Two adjustable stops on each swivel module are locked by a hidden clamp, which makes 3,000 clamps a year. The clamp lies in a ring-shaped room 4.5 mm high, between a neck of 23.5 mm diameter and a wall of 40 mm. Above it are two lips with a slot between them: the inner lip reaches out to 26.5 mm diameter, the outer one in to 33.5 mm. The underside of the outer lip has 72 V-notches of 90 degrees, 0.55 mm deep, out to a radius of 17.9 mm. An M3 screw comes through the slot at a radius of 15 mm and draws the clamp up. A fork on the stop, 5.06 mm wide, guides it sideways. It must hold 1.66 N m steadily and 3.8 N m at impact without slipping, and come free of the notches when the screw is loosened and pressed in. Stops are reset often.

To pull evenly, the clamp has to bear on both lips, so it is a T. A stem 5 mm wide reaches under the inner lip, and a curved head of 28 degrees lies under the outer one.

Five teeth share the load. At a radius of 17.4 mm, 3.8 N m is 218 N; over five teeth, each 1 mm long and 0.45 mm high, that is 97 MPa. The 45 degree flanks push the clamp away with about the same 218 N, which the M3 screw holds. Because the teeth are reused at every setting, I take 420 stainless and harden it.

The body is 3.6 mm thick. In 4.5 mm of room that leaves 0.9 mm to drop, twice the height of the teeth, and still gives the M3 thread about seven turns. A countersink on the toothed side lets the screw find its way in blind.

Metal injection moulding forms the T and the teeth together, which pays at 3,000 a year.

CAD program (CadQuery, mm):

```python
"""Stop clamp, drawn upside down: the lips' underside is z = 0, the teeth point to -z, and the z axis is that of the ring-shaped room."""

from math import cos, radians, sin
import cadquery as cq

PILOT_D = 40
NOTCH_STEP, NOTCH_DEPTH, NOTCH_R = 5, 0.55, (16, 17.9)
BOSS_NECK_D = 23.5
DRAFT = 0.5
CLAMP_R = 15
CLAMP_T = 3.6
CLAMP_SPAN = 28
CLAMP_PLAY = 0.2
CLAMP_HEAD_R = 16.8
CLAMP_MOUTH = 3.4
STEM_W = 5
TEETH, TOOTH_H, TOOTH_PLAY, TOOTH_FROM = 5, 0.45, 0.02, 16.9


def polar(r, angle):
    """The point at that angle from the top, toward +x."""
    return r * sin(radians(angle)), r * cos(radians(angle))


def mirrored(half):
    return half + [(-x, y) for x, y in reversed(half)]


def sector(r0, r1, span):
    """A piece of a ring, about the y axis."""
    return (
        cq.Sketch()
        .circle(r1)
        .circle(r0, mode="s")
        .polygon([(0, 0), polar(2 * r1, span / 2), polar(2 * r1, -span / 2), (0, 0)], mode="i")
    )


def clamp_blank():
    """A T: the toothed head grips under the outer lip, the stem under the inner one."""
    head, foot = sector(CLAMP_HEAD_R, PILOT_D / 2 - CLAMP_PLAY, CLAMP_SPAN), NOTCH_DEPTH - TOOTH_PLAY
    profile = (
        head.push([(0, (CLAMP_HEAD_R + 1) / 2)])
        .rect(STEM_W, CLAMP_HEAD_R + 1)
        .reset()
        .circle(BOSS_NECK_D / 2 + CLAMP_PLAY, mode="s")
        .clean()
    )
    piece = cq.Workplane("XY").placeSketch(profile).extrude(CLAMP_T, taper=DRAFT)
    tooth = (
        cq.Workplane("XZ", origin=(0, NOTCH_R[1], 0))
        .polyline(mirrored([(foot - TOOTH_H, -TOOTH_H), (foot, 0)]))
        .close()
        .extrude(NOTCH_R[1] - TOOTH_FROM)
    )
    for k in range(TEETH):
        piece = piece.union(tooth.rotate((0, 0, 0), (0, 0, 1), (k - (TEETH - 1) / 2) * NOTCH_STEP))
    return piece


result = (
    clamp_blank()
    .copyWorkplane(cq.Workplane("YX", origin=(0, CLAMP_R, 0)))
    .pushPoints([(0, 0)])
    .cskHole(3, CLAMP_MOUTH, 90)
)
```
